A delivery robot's battery is lowered by hand into a metal chassis, and must not go in back to front. This part guides its front face.

Requirements, measured from the battery's centre on the chassis floor:
1. The battery's front face is 220 mm wide and lies 60 mm away. A central rib, 34 mm wide, stands 3 mm proud of it from 16 to 66 mm above the floor. The rear face has the same rib, but 20 mm wide; a separate guide serves it.
2. Let the battery slide straight down without careful aiming.
3. Hold it against shocks of 2 g, about 80 N.
4. Three M5 screws come up through the floor, 98 mm away and 80 mm apart, and need threads here. They also hold the hull below.
5. 150 a year.

An angle does both jobs: its foot lies on the floor and takes the screws, and its leg stands 0.5 mm off the battery. It is cut from 2 mm 5052 sheet and folded once, 200 mm long.

The leg has a slot 35 mm wide for the 34 mm rib. The slot flares to 43 mm at the top, so the rib finds its way in. It ends 14 mm above the floor, 2 mm below the rib, so the battery rests on the floor and not on the rail.

The leg is 45 mm high. With 80 N at its top, the bend sees 80 x 45 / 133 = 27 MPa over its 200 mm, which is low for this alloy.

Three 6.4 mm holes in the foot take M5 clinch nuts, as 2 mm is too thin for a useful M5 thread.

The model, in CadQuery:

```python
"""Key rail. The origin lies on the chassis floor, 60.5 mm ahead of the battery's centre; x points away from the battery."""

import cadquery as cq

THIN = 2
HULL_SCREWS = [(x, y) for x in (-98, 98) for y in (-80, 0, 80)]
BATTERY_RIBS = (34, 20)
RAIL_X, RAIL_FOOT, RAIL_H, RAIL_L = 60.5, 110, 45, 200
CLINCH = {4: (5.4, 7.9, 2), 5: (6.4, 8.7, 2), 6: (8.7, 11, 4)}  # shank, body, height


def angle_section(foot, leg, t):
    """A right-angle section with its heel at the origin."""
    return [(0, 0), (foot, 0), (foot, t), (t, t), (t, leg), (0, leg)]


rib = BATTERY_RIBS[0]

# The bend has an inside radius of one thickness
rail = (
    cq.Workplane("XZ")
    .polyline(angle_section(RAIL_FOOT - RAIL_X, RAIL_H, THIN))
    .close()
    .extrude(RAIL_L / 2, both=True)
    .edges("|Y")
    .edges(cq.selectors.NearestToPointSelector((THIN, 0, THIN)))
    .fillet(THIN)
    .edges("|Y")
    .edges(cq.selectors.NearestToPointSelector((0, 0, 0)))
    .fillet(2 * THIN)
)

screw_holes = (
    cq.Workplane("XY")
    .pushPoints([(x - RAIL_X, y) for x, y in HULL_SCREWS if x > 0])
    .circle(CLINCH[5][0] / 2)
    .extrude(THIN)
)

w = rib / 2 + 0.5  # the battery's rib slides down this slot
slot = (
    cq.Workplane("YZ")
    .polyline([(-w, 14), (w, 14), (w, RAIL_H - 6), (w + 4, RAIL_H), (-w - 4, RAIL_H), (-w, RAIL_H - 6)])
    .close()
    .extrude(THIN)
    .edges("|X")
    .edges("<Z")
    .fillet(2)
)

result = rail.cut(screw_holes).cut(slot)
```
